Each upper corner of a stackable bench instrument has a case bolt that needs a cover a technician can take off with a screwdriver, 8,000 covers a year. Take as datum the level of the pocket's floor at the case's side face, midway along the pocket: the pocket is 50 mm long, runs 26 inward and is open at the side; its inner wall rises 19.5 to the case's top; a 12 mm boss and the bolt's head stand 13 high, 7.5 inward; gutters undercut both end walls by 0.75 mm from 1.5 below the floor to 0.8 above; and a blind seat 13 long and 1.5 deep lies along the inner wall. Along the pocket the case's side is cut back 2.3 mm, from the floor down to a seam 3 mm below it. The side wall under the seam bulges 3.5 mm over 40 mm of length, a second instrument's 20 mm rubber foot puts up to 165 N on the cover 13 mm inward, clear of the case's top, and the surface is wiped with ethanol.

The cover has to snap in, carry a foot and come off again. I mould it in ABS as a hollow box with 2 mm walls, 49.7 mm long for 0.15 play at each end.

An 8 mm wide barb at each end reaches 0.45 mm past the pocket's wall into the gutter. It slopes both ways, so the cap pushes in and can be levered out. A notch 12 × 1.2 mm in the inner wall, level with the case's top, takes the blade; a small slide in the mould forms it.

The top stands 2.9 mm above the case's middle and is highest at mid-length, where the foot rests; it needs a trial at 165 N. The cavity clears the bolt's head by 7.4 mm. The outer wall follows the 3.5 mm bulge and continues as a skirt over the side. A 12 mm lug takes the moulding gate, whose stub then hides in the blind seat.

The part in build123d (millimetres):

```python
"""Corner cap, drawn upside down: up is -z, inward is -x, and the brief's datum lies at (0, 0, -3)."""

from build123d import *

W = 300
SHELL_H = 24
WALL = 3
BLEND = 0.6
DRAFT = 1
FIT_DRAFT = 0.7
FIELD_X, FIELD = 124, 1.5  # sunk middle of the shells
CAP_L = 50
CAP_WALL = 2
CAP_PROUD = 1.5
CAP_PLAY = 0.15
SWELL, SWELL_L = 3.5, 40  # the sides swell at each bolt
BARB = 0.6
BARB_W = 8
BARB_X = 137
BARB_RAMP = 1
LUG = 12
GUTTER_DEEP = 1.5
PRY_NOTCH, PRY_Z, FOOT_SLOT = (12, 1.2), FIELD + 0.4 - SHELL_H, (3, 11)
DOWN = (Align.CENTER, Align.CENTER, Align.MAX)


def side_plan(length, deep, swells, inset=0):
    """A strip of the case's side seen from above; the side lies on x = 0 and swells at each y given."""
    with BuildSketch() as plan:
        with Locations((-inset, 0)):
            Rectangle(deep - 2 * inset, length - 2 * inset, align=(Align.MAX, Align.CENTER))
        for y in swells:
            with BuildLine():
                crest = ThreePointArc((SWELL / 2 - inset, y - SWELL_L / 4), (SWELL - inset, y), (SWELL / 2 - inset, y + SWELL_L / 4))
                near = TangentArc(crest @ 0, (-inset, y - SWELL_L / 2), tangent=-(crest % 0))
                far = TangentArc(crest @ 1, (-inset, y + SWELL_L / 2), tangent=crest % 1)
                Line(near @ 1, far @ 1)
            make_face()
    return plan.sketch


def cap_body(foot, inset=0):
    """A cap from the pocket's floor outward, with the side on x = 0; with an inset, the room inside it."""
    deep, top = W / 2 - FIELD_X - CAP_PLAY, inset - SHELL_H - CAP_PROUD
    with BuildPart() as body:
        with BuildSketch(Plane.XY.offset(-WALL)):
            add(side_plan(CAP_L - 2 * CAP_PLAY, deep, (0,), inset))
        extrude(amount=top + WALL, taper=FIT_DRAFT)
        with BuildSketch(Plane.XZ):  # the swelling runs out in a slope
            Polygon((-1.5 - inset / 2, top), (2 * SWELL - inset / 2, top + 3 * SWELL), (2 * SWELL, top), align=None)
        extrude(amount=CAP_L, both=True, mode=Mode.SUBTRACT)
        if not foot:
            with BuildSketch(Plane.YZ):  # crown
                with BuildLine():
                    crown = ThreePointArc((-CAP_L / 2, top + CAP_PROUD), (0, top + 0.1), (CAP_L / 2, top + CAP_PROUD))
                    Polyline(crown @ 1, (CAP_L / 2, top - 1), (-CAP_L / 2, top - 1), crown @ 0)
                make_face()
            extrude(amount=CAP_L, both=True, mode=Mode.SUBTRACT)
        if inset:
            fillet(body.edges().filter_by(lambda e: e.center().X < -2 * CAP_WALL and e.center().Z < -2 * WALL), BLEND)
        if foot:
            with BuildSketch(Plane.XY.offset(FOOT_SLOT[1] + top)):
                with Locations((SWELL, 0)):
                    Rectangle(5 + 2 * inset, FOOT_SLOT[0] + 2 * inset)
            extrude(amount=-FOOT_SLOT[1], taper=-DRAFT, mode=Mode.SUBTRACT)
    return body.part


foot = False

end, reach = CAP_L / 2 - CAP_PLAY, GUTTER_DEEP - 0.2
with BuildPart() as cap:
    add(cap_body(foot))
    add(cap_body(foot, CAP_WALL), mode=Mode.SUBTRACT)
    with BuildSketch(Plane.XY.offset(-WALL)):  # skirt
        add(side_plan(2 * end, CAP_WALL, (0,)))
        add(side_plan(2 * CAP_L, CAP_L, (0,), CAP_WALL), mode=Mode.SUBTRACT)
    extrude(amount=WALL - 0.3, taper=2 * DRAFT)
    with BuildSketch(Plane.YZ.offset(BARB_X - W / 2)):  # barbs, with a ramp each way
        Polygon((end - CAP_WALL, -WALL), (end - BARB, -WALL - 2 * BARB_RAMP), (end + BARB, -WALL), (end + BARB, 0.2 - WALL),
                (end - 0.1, reach - WALL), (end - CAP_WALL, reach - WALL), align=None)
        mirror(about=Plane.YZ)
    extrude(amount=BARB_W / 2, both=True)
    with Locations((FIELD_X + CAP_PLAY - W / 2, 0, -WALL)):  # a lug takes the gate
        Box(CAP_WALL, LUG, reach, align=(Align.MIN, Align.CENTER, Align.MIN))
    if not foot:
        with Locations((FIELD_X - W / 2, 0, PRY_Z)):  # a blade levers it off here
            Box(3 * CAP_WALL, *PRY_NOTCH, align=DOWN, mode=Mode.SUBTRACT)

result = cap.part
```
